- Covers a safety scanner where it pokes out through the sloping skirt at a robot's left front corner.
- Datum: the scanner's vertical axis; heights above the floor.
- Scanner: 60 mm across, body from 318 to 372. It looks out below 318, and nothing may shade it.
- Its bracket lies on top, and its leads leave at 358, both toward the robot's middle.
- Skirt: 3 mm plastic with a 67 mm round opening about the axis. At its rim, height 431, the front face lies 39 mm ahead and the flank about 40 mm outboard, joined by a facet of 20 × 22 mm. Over the 123 mm below, they draw in by 14, 70 and 66 mm.
- Fans blow filtered air into the robot's body, and it leaves through the body's gaps.
- It must look like part of the painted skirt, and keep fingers and mist out.
- No load but knocks.
- 30 a year.

A round tube that meets three sloping faces has an awkward edge, and no tool pays for 30 of them. Sintered PA12 gives that edge for nothing and takes the skirt's paint.

The tube is 66.8 mm outside, so it passes through the opening with 0.1 mm all round. Its 2.2 mm wall leaves 1.2 mm to the scanner. It stops at 334, which is 16 mm above the lower end of the scanner's body and well clear of its view. The outer edge there is rounded to 1.5 mm. Toward the robot's middle the opening runs on down to about 310, below the tube; there the gap to the scanner, which is narrower below its body, is about 8 mm at most, too narrow for a finger. None of these gaps is sealed: only the air that the fans blow out through them keeps mist out, and only while they run.

Inside the skirt no cover is needed. A cut at 53° takes the wall down to 344 on the side of the robot's middle, where bracket and leads come in, and leaves it full height at the corner. A flange 7 mm wide follows the skirt's inner face with 0.05 mm for glue, and bonds the pod from behind.

Seen from above, the cut falls toward the robot's middle at 68° from straight tailward. At 60° it would go too low on the flank, tailward of the scanner's axis: it would dip below the skirt's outer face and leave an open slit about 39 mm long, measured along its slope, and up to 2 mm high. At 68° the wall ends more than 3 mm above the outer edge of the opening all round.

The part in FreeCAD (millimetres):

```python
"""Scanner pod. Covers the body of the front corner scanner, and is bonded behind the skirt's opening.

The origin lies on the floor under the robot's middle, with the nose toward -x and the right side toward +y.
The scanner's axis stands at x = -349, y = -227.
"""

import math
import FreeCAD as App
import Part
from FreeCAD import Vector

TUB_TOP = 300
TOP_PLATE = 8
FLOOR = TUB_TOP + TOP_PLATE  # where the upper body and its electronics stand
BODY_NOSE, BODY_TAIL, BODY_WALL = -388, 455, 3
SKIRT_RIM = 431
SKIRT = [(-388, 245), (-368, 267), (360, 276), (455, 168)]  # half of the rim, in plan
SKIRT_RUN = (14, 66, 70, 112, 105)  # how far each face draws in on its way down, from nose to tail
SCANNER_HOLE = 33.5
CORNER_SCANNER = (349, 227)  # in the left front corner, measured as from the other end; it looks out under the skirt
POD_BOTTOM, POD_TOP = 334, 388
POD_WALL, POD_FLANGE = 2.2, 7
POD_SLANT, POD_HEADING = 53, 68  # at a heading of 60 the cut would leave a slit on the flank
Z = Vector(0, 0, 1)


def sin(degrees):
    return math.sin(math.radians(degrees))


def cos(degrees):
    return math.cos(math.radians(degrees))


def polar(r, angle, z=0):
    return Vector(r * cos(angle), r * sin(angle), z)


def both_sides(half):
    """Half an outline and its mirror image."""
    return list(half) + [(x, -y) for x, y in reversed(half)]


def inset(points, by):
    """The outline moved inward by one distance for each edge (the edge that ends at each point)."""
    spots = [Vector(x, y, 0) for x, y in points]
    turn = math.copysign(1, sum(spots[k - 1].cross(p).z for k, p in enumerate(spots)))
    moved = []
    for k, here in enumerate(spots):
        following = (k + 1) % len(spots)
        a = (here - spots[k - 1]).normalize()
        b = (spots[following] - here).normalize()
        bend = a.cross(b).z * turn
        spot = here + (b * by[k] - a * by[following]) * (1 / bend)
        moved.append((spot.x, spot.y))
    return moved


def beyond(point, normal):
    """A large block on the side of a plane that its normal points to."""
    block = Part.makeBox(2000, 2000, 1000, Vector(-1000, -1000, 0))
    block.Placement = App.Placement(point, App.Rotation(Z, normal))
    return block


def skirt_plan(z, depth=0):
    height = SKIRT_RIM - FLOOR
    runs = [*SKIRT_RUN, *SKIRT_RUN[-2:0:-1]]
    return inset(both_sides(SKIRT), [run * (SKIRT_RIM - z) / height + depth * math.hypot(1, run / height) for run in runs])


def skirt_body(depth):
    """The solid inside the skirt's skin, or inside a surface that lies depth further in."""
    bottom, top = FLOOR + depth, SKIRT_RIM + 8 + depth
    low = [Vector(x, y, bottom) for x, y in skirt_plan(bottom, depth)]
    high = [Vector(x, y, top) for x, y in skirt_plan(top, depth)]
    body = Part.makeBox(BODY_TAIL - BODY_NOSE + 100, 640, top - bottom, Vector(BODY_NOSE - 50, -320, bottom))
    for a, b, c in zip(low, low[1:] + low[:1], high):
        body = body.cut(beyond(a, (c - a).cross(b - a)))
    return body.makeFillet(12 - depth, [e for e in body.Edges if e.CenterOfMass.z < top - 1])


x, y = -CORNER_SCANNER[0], -CORNER_SCANNER[1]
r, top = SCANNER_HOLE - 0.1, SKIRT_RIM - 1
base = Vector(x, y, POD_BOTTOM)

pod = Part.makeCylinder(r, top - POD_BOTTOM, base)
pod = pod.makeFillet(1.5, [e for e in pod.Edges if e.CenterOfMass.z < POD_BOTTOM + 0.1])
pod = pod.cut(beyond(Vector(x, y, POD_TOP), polar(sin(POD_SLANT), POD_HEADING, cos(POD_SLANT))))

# flange
flange = Part.makeCylinder(r + POD_FLANGE, top - POD_BOTTOM, base)
flange = flange.common(skirt_body(BODY_WALL + 0.05))
flange = flange.cut(skirt_body(BODY_WALL + POD_WALL))

pod = pod.fuse(flange).removeSplitter()
pod = pod.cut(Part.makeCylinder(r - POD_WALL, top, base)).removeSplitter()

result = pod
Part.show(result)
```
